What is needed is a lifting core for a flooded float tube under an underwater vehicle. The lift should act as high in the tube as possible, to help keep the vehicle upright, and no air may be trapped. The tube lies level, 161 mm long with a 32 mm bore. From its front end, 3 mm vents pierce top and bottom at 11 and 150 mm, and 6 mm sleeves cross it level through the axis at 55 and 125 mm. Caps reach 8 mm in at each end. The core goes in from one end, and the sleeves must keep it from sliding or turning. It has to withstand 1.5 MPa of water. Quantity: 3,000 a year, two to a vehicle.

High lift means filling only the crown. The core is rigid closed-cell polyurethane of 0.22 g/cm³, which crushes at about 3.5 MPa, risen in a mould with a closed skin.

Its main body fills the bore from 7 mm above the axis upward, with 0.1 mm to spare all round. It runs from 14 to 147 mm, so it stops 1.5 mm short of each vent and leaves no pocket in the crown between them.

Two lugs, 13 mm long at their feet, reach down round the sleeves and fix the core both lengthwise and in turn. Their holes are 6.1 mm in the middle and widen outward by 1.5°, so that mould pins draw from both sides. The lugs are 24 mm wide in the 32 mm bore, so air and water pass beside them. About 32 cm³ of foam gives 32 x 0.78 = 25 g, or 0.25 N of lift.

The model, in build123d:

```python
"""Float foam. Its -x is up: it lies in the crown of the tube between the vents, on two lugs round the spacers."""

import math
from build123d import *

SIDES = (1, -1)  # port, starboard
SHELL_DRAFT = 1
FLOAT_D = 34
FLOAT_WALL = 1
FLOAT_FROM = 111
FLOAT_TO = 272
SPACER_D = 6
FLOAT_VENTS, FLOAT_VENT_D = (FLOAT_FROM + 11, FLOAT_TO - 11), 3  # through crown and keel, past each end of the core
YOKES = (166, 236)
FLOAT_CORE_LUG, FLOAT_LUG_W = 13, 24  # air passes beside the lugs
FLOAT_CORE_FLOOR = 7


def tan(angle):
    return math.tan(math.radians(angle))


def turned(profile):
    """A solid of revolution about z from (radius, z) corners."""
    with BuildPart() as part:
        with BuildSketch(Plane.XZ):
            Polygon(*profile, align=None)
        revolve(axis=Axis.Z)
    return part.part


def drafted(d, start, end, draft=SHELL_DRAFT):
    """A pin or boss along z, d across at start and widening toward end."""
    return turned([(0, start), (d / 2, start), (d / 2 + abs(end - start) * tan(draft), end), (0, end)])


FLOAT_LENGTH = FLOAT_TO - FLOAT_FROM

first, last = FLOAT_VENTS[0] + FLOAT_VENT_D - FLOAT_FROM, FLOAT_VENTS[1] - FLOAT_VENT_D - FLOAT_FROM
lugs, floor, half = [y - FLOAT_FROM for y in YOKES], -FLOAT_CORE_FLOOR, FLOAT_CORE_LUG / 2
with BuildPart() as part:
    with BuildSketch() as side:
        Polygon((-FLOAT_D, first), (floor, first), (floor, last), (-FLOAT_D, last), align=None)
        fillet(side.vertices(), 3)
    extrude(amount=FLOAT_D / 2, both=True, taper=0.7)
    with BuildSketch() as side:
        with Locations(*[(0, y) for y in lugs]):
            Polygon((floor - 4, -half - 4), (half, -half), (half, half), (floor - 4, half + 4), align=None)
        fillet(side.vertices(), 3)
    extrude(amount=FLOAT_LUG_W / 2, both=True, taper=0.7)
    add(Rot(-90, 0, 0) * Solid.make_cylinder(FLOAT_D / 2 - FLOAT_WALL - 0.1, FLOAT_LENGTH), mode=Mode.INTERSECT)
    with Locations(*[(0, y) for y in lugs]):
        add([drafted(SPACER_D + 0.1, 0, way * FLOAT_D, 1.5) for way in SIDES], mode=Mode.SUBTRACT)

result = part.part
```
